- Covers the video board on top of a small quadcopter and completes the body's outer shape. Floor z 0, x and y from the middle of the four shafts, nose toward −y; mm.
- Frame edge, in (y, z): (−37.5, 28.6), (−33.6, 25.8), (−30.3, 22.5), (−11, 22.5), (−5, 25.4), (10, 25.4), (20, 24.7), (32, 22.8). Outsides run flush.
- Deck at z 22.5, 1 thick, with two sockets of bore 3, 1.2 high, at (4, −28.4) and (0, 23.2), each over a 1.6 hole. The board's air comes up through a slot in the deck, 21 x 2.4, at (2, −24.6).
- Board's top face z 23.8, parts to 26.9, an aerial lead to about 29.5. Its warm air must get out.
- Memory card, 11 x 1, ends at (−14.5, 12.9), turned 7°, in a cut 12 wide in the frame's edge; a fingertip pushes it in.
- Propeller tips sweep 35.1 round (±44, ±44.5), above z 31.
- 1 m falls; 50,000 a year.

A thin cover with bosses inside and a stepped edge suits injection moulding, and ABS takes the falls. Walls are about 1 mm. The mould parts along the frame's edge line, so the piece needs no slides.

Two bosses, about 3 mm across, stand in the deck's sockets, which locate the cover. Screws of 1.4 x 5 come up through the deck, so no head shows on top; after 1 mm of deck they hold in 4 mm of plastic.

Above the card the cover continues the cut in the frame's edge: 12 wide at the seam, narrowing to 7.5 about 2 higher, so that the fingertip can follow the card.

Three outlets, each 3.6 wide, open at the tail's edge for the warm air. Under the propeller tips the shoulder reaches about z 28, so 3 mm stays free.

The dished top and the closed recess with its blister on each shoulder are styling.

The part in CadQuery (millimetres):

```python
"""Canopy."""

import math
import cadquery as cq

WALL = 1.0
DRAFT, RIB_DRAFT = 1.0, 0.7
CORNER_R = 0.5
SPLIT = 14  # the height at which the frame's two shells meet; the body's sections stand on it
LEAD_IN = 0.3
FRONT, TAIL = -37.5, 30
BELLY = 3
BODY = [(FRONT, 13.3, 27.2, 5.8), (-30, 15, 30.3, 4.6), (-20, 16.4, 32.3, 3.5), (-10, 17.2, 33.2, BELLY), (0, 17.2, 33.1, BELLY), (10, 16.4, 32.2, BELLY), (20, 15.1, 30.2, BELLY), (TAIL, 13.6, 26.2, BELLY)]
FULL_TOP = 3.7  # 2 is an ellipse, 6 nearly square
TAIL_R = 1.0
DECK = 22.5
SEAM = [(-37.5, 28.6), (-33.6, 25.8), (-30.3, DECK), (-11, DECK), (-5, 25.4), (10, 25.4), (20, 24.7), (TAIL + 2, DECK + 0.3)]  # the canopy's edge: y, z
DISH = [(-24, 32.9), (-17, 31.9), (-8, 32), (2, 31.8), (13, 30.5), (22, 28.9), (29, 28)]  # floor of the dished top: y, z
DISH_R = 40
SCOOP = [(6.8, -33), (9.7, -20.5), (13.2, -20.3), (13.5, -31)]  # plan of the recess on each shoulder
SCOOP_FLOOR, SCOOP_NORMAL = (10.5, -21, 29), (0.49, -0.02, 0.87)
BLISTER_BACK, BLISTER_OUT, BLISTER_L, BLISTER_R, BLISTER_H = 2.3, 0.1, 5.1, 2.5, 0.65  # from the recess's rear wall
OUTLETS, OUTLET_W, OUTLET_PITCH, OUTLET_TOP = 3, 3.6, 5, 24.7  # the video board's air rises through the slot in the deck and leaves at the tail
SHELL_SCREW_L = 5
PILOT_D = 1.1
BOSS_D = 3
CANOPY_SCREWS = [(4, -28.4), (0, 23.2)]
BOARD_T = 0.8
TAPE_T = 0.5
VIDEO_Z = DECK + TAPE_T
CARD_X, CARD_Y, CARD_TURN = -14.5, 12.9, -7.3  # the end of the locked microSD card, 11 x 1; a push lets it spring out by 4
CARD_SLOT_W, CARD_SLOT_H, CARD_NOTCH_W, CARD_NOTCH_H = 12, 1.8, 7.5, 4.4
SLOPE = math.tan(math.radians(DRAFT))


def polar(radius, angle):
    return radius * math.cos(math.radians(angle)), radius * math.sin(math.radians(angle))


def arch(at, half, high, full, tilt=0):
    """A section of the upper half shell, standing on the split: half a superellipse, leaning in for draft; a tilt gives an end face its draft."""
    points = []
    for k in range(13):
        turn = math.pi * k / 12
        c, s = math.cos(turn), math.sin(turn)
        reach = (abs(c) ** full + abs(s) ** full) ** (-1 / full)
        points.append(((half - SLOPE * high * s * reach) * c * reach, high * s * reach))
    pace = 2 * math.tan(math.pi / 24)
    ways = [(-SLOPE * high * pace, way * high * pace) for way in (1, -1)]
    plane = cq.Plane(origin=(0, at, SPLIT), xDir=(1, 0, 0), normal=(0, -1, tilt * SLOPE))
    return cq.Workplane(plane).spline(points, tangents=ways, parameters=list(range(13)), scale=False).close().val()


def turned(*profile):
    """A solid of revolution about z from corners (radius, z)."""
    return cq.Workplane("XZ").polyline(profile).close().revolve(360, (0, 0, 0), (0, 1, 0))


def post(diameter, root, tip, draft=RIB_DRAFT):
    """A drafted boss or core pin of that diameter at its tip."""
    return turned((0, root), (diameter / 2 + abs(tip - root) * math.tan(math.radians(draft)), root), (diameter / 2, tip), (0, tip))


def pilot(mouth, floor):
    """A drafted pilot hole for a self-tapping screw, with its lead-in."""
    return turned((0, mouth - 1), (PILOT_D / 2 + 0.2, mouth - 1), (PILOT_D / 2 + 0.2, mouth), (PILOT_D / 2 + 0.03, mouth + LEAD_IN), (PILOT_D / 2 - 0.03, floor), (0, floor))


def body(wall=0):
    """The body above the split; with a wall, the room inside it."""
    sections = []
    for k, row in enumerate(BODY):
        before, after = BODY[max(k - 1, 0)], BODY[min(k + 1, len(BODY) - 1)]
        flare, rise = ((after[i] - before[i]) / (after[0] - before[0]) for i in (1, 2))
        end = (k == 0) - (k == len(BODY) - 1)
        half = row[1] + end * wall * flare - wall * math.hypot(1, flare)
        high = row[2] + end * wall * rise - wall * math.hypot(1, rise) - SPLIT
        sections.append(arch(row[0] + end * wall, half, high, FULL_TOP, tilt=end))
    solid = cq.Workplane(obj=cq.Solid.makeLoft(sections))
    if wall:
        return solid
    return solid.faces(">Y").edges(">Z").fillet(TAIL_R)


def over_seam():
    """All that lies above the canopy's seam."""
    corners = [(FRONT - 1, SEAM[0][1]), *SEAM, (TAIL + 3, SEAM[-1][1])]
    return (
        cq.Workplane("YZ")
        .polyline([*corners, (corners[-1][0], 45), (corners[0][0], 45)])
        .close()
        .extrude(BODY[4][1] + 3, both=True)
    )


def mirrored(half):
    return [*half, *[(-x, y) for x, y in reversed(half)]]


def card_slot():
    """With a notch in which a fingertip pushes the card."""
    floor, low = VIDEO_Z + BOARD_T, DECK + LEAD_IN
    plane = cq.Plane(origin=(CARD_X, CARD_Y, 0), xDir=(*polar(1, CARD_TURN + 90), 0), normal=(*polar(1, CARD_TURN), 0))
    return (
        cq.Workplane(plane)
        .polyline(mirrored([(CARD_NOTCH_W / 2, low), (CARD_SLOT_W / 2, floor), (CARD_SLOT_W / 2, floor + CARD_SLOT_H), (CARD_NOTCH_W / 2, low + CARD_NOTCH_H)]))
        .close()
        .extrude(2.5, both=True)
    )


def dish(drop=0):
    """The shallow hollow along the canopy's top."""
    sag = DISH_R - math.sqrt(DISH_R**2 - 14**2)
    sections = []
    for y, z in DISH:
        rim = z - drop + 14**2 / 2 / DISH_R
        sections.append(
            cq.Workplane("XZ", origin=(0, y, 0))
            .moveTo(-14, rim)
            .threePointArc((0, rim - sag), (14, rim))
            .lineTo(14, 40)
            .lineTo(-14, 40)
            .close()
            .val()
        )
    return cq.Workplane(obj=cq.Solid.makeLoft(sections))


def scoop_floor(drop=0):
    """The recess's floor, from its rear wall; +x points forward."""
    normal = cq.Vector(*SCOOP_NORMAL).normalized()
    return cq.Plane(origin=cq.Vector(*SCOOP_FLOOR) - normal * drop, xDir=normal.cross(cq.Vector(-1, 0, 0)), normal=normal)


def above_floor(drop=0):
    """The space over the recess's floor."""
    return cq.Workplane(scoop_floor(drop)).box(80, 80, 40, centered=(True, True, False))


def scoops(grow=0):
    """The recess on each shoulder; grown by a wall it shapes the inside."""
    plan = cq.Wire.makePolygon([cq.Vector(x, y, DECK + 2) for x, y in SCOOP[::-1]], close=True)
    plan = plan.fillet2D(CORNER_R, sorted(plan.Vertices(), key=lambda v: v.Y)[-2:])
    if grow:
        plan = plan.offset2D(grow)[0]
    return (
        cq.Workplane("XY")
        .add(plan)
        .toPending()
        .extrude(10, taper=-2 * DRAFT)
        .intersect(above_floor(grow))
        .mirror("YZ", union=True)
    )


def blisters():
    """The dummy intake that lies along each recess."""
    x, y = polar(BLISTER_R, 135)
    return (
        cq.Workplane(scoop_floor(BLISTER_R - BLISTER_H))
        .center(0, BLISTER_OUT)
        .moveTo(BLISTER_BACK, BLISTER_R)
        .threePointArc((BLISTER_BACK + x, y), (BLISTER_BACK - BLISTER_R, 0))
        .lineTo(BLISTER_BACK + BLISTER_L + 0.3, 0)
        .lineTo(BLISTER_BACK + BLISTER_L, BLISTER_R)
        .close()
        .revolve(360, (0, 0, 0), (1, 0, 0))
        .intersect(above_floor(WALL / 2))
        .mirror("YZ", union=True)
    )


def canopy_closed():
    """The canopy before its openings."""
    room = body(WALL).cut(dish(WALL)).cut(scoops(WALL))
    for x, y in CANOPY_SCREWS:
        room = room.cut(post(BOSS_D, 35, DECK - 1).translate((x, y, 0)))
    canopy = body().cut(dish()).cut(scoops()).union(blisters()).intersect(over_seam()).cut(room)
    for x, y in CANOPY_SCREWS:
        canopy = canopy.union(post(BOSS_D - 0.1, DECK + 3.5, DECK).translate((x, y, 0)))
        canopy = canopy.cut(pilot(DECK, DECK - WALL + SHELL_SCREW_L + 0.7).translate((x, y, 0)))
    return canopy


def canopy_openings():
    """The card slot, and the outlets for the video board's air."""
    height = OUTLET_TOP - DECK
    grow = 2 * height * math.tan(math.radians(RIB_DRAFT))
    outlets = (
        cq.Workplane("XY", origin=(0, TAIL - 0.7, DECK))
        .rarray(OUTLET_PITCH, 1, OUTLETS, 1)
        .rect(OUTLET_W + grow, 2.4 + grow)
        .extrude(height, taper=RIB_DRAFT)
    )
    return card_slot().union(outlets)


result = canopy_closed().cut(canopy_openings())
```
